Please design the closure for the outlet of a transformer's drain valve. It stays on outdoors for years and comes off only when someone drains or filters the oil, so it is the second barrier if the valve weeps.

The valve's outlet flange is 115 mm across and 14 mm thick, with a 25 mm bore. It has four M12 threads, tapped through, on an 85 mm circle at 45° to the centre lines. A rubber seal covers the whole flange face. It closes to 4 mm on a steel ring, 41 mm outside and 27 mm inside, round the bore.

The oil can reach 0.7 bar and 100 °C. We need 200 a year.

This is a lid that has to stay flat on its seal. I cut a plain disc from S235 plate, drill it and paint it. A forged blank would gain nothing here.

The disc is 115 across like the valve's flange, so it backs the rubber right to its edge. Four 14 mm holes on the 85 circle pass M12 bolts and leave 8 mm of steel outside them.

Pressure hardly matters. Over the 85 mm bolt circle, 0.07 N/mm² bends a 14 mm disc to about 1.24 × 0.07 × 42.5² / 14² = 0.8 MPa. What the 14 mm does settle is the bolt. With the 4 mm seal gap, a 30 mm bolt enters the valve by 12 mm, one thread diameter, and stays inside the 14 mm flange. There is no centre hole and no raised face, so either side can face the seal.

The model, in OpenSCAD:

```openscad
// Drain blank.

$fn = 96;

clear_m12 = 14;
drain_flange = [115, 85, 4];  // diameter, bolt circle, bolt count
drain_flange_t = 14;
eps = 0.01;

d = drain_flange[0];
circle_d = drain_flange[1];
count = drain_flange[2];
t = drain_flange_t;
hole = clear_m12;

// Places its children on a circle, astride the centre lines.
module bolt_circle(d, count) {
    for (k = [0 : count - 1])
        rotate([0, 0, 360 * (k + 0.5) / count])
            translate([d / 2, 0, 0])
                children();
}

difference() {
    cylinder(d = d, h = t, $fn = 192);
    bolt_circle(circle_d, count)
        translate([0, 0, -eps])
            cylinder(d = hole, h = t + 2 * eps);
}
```
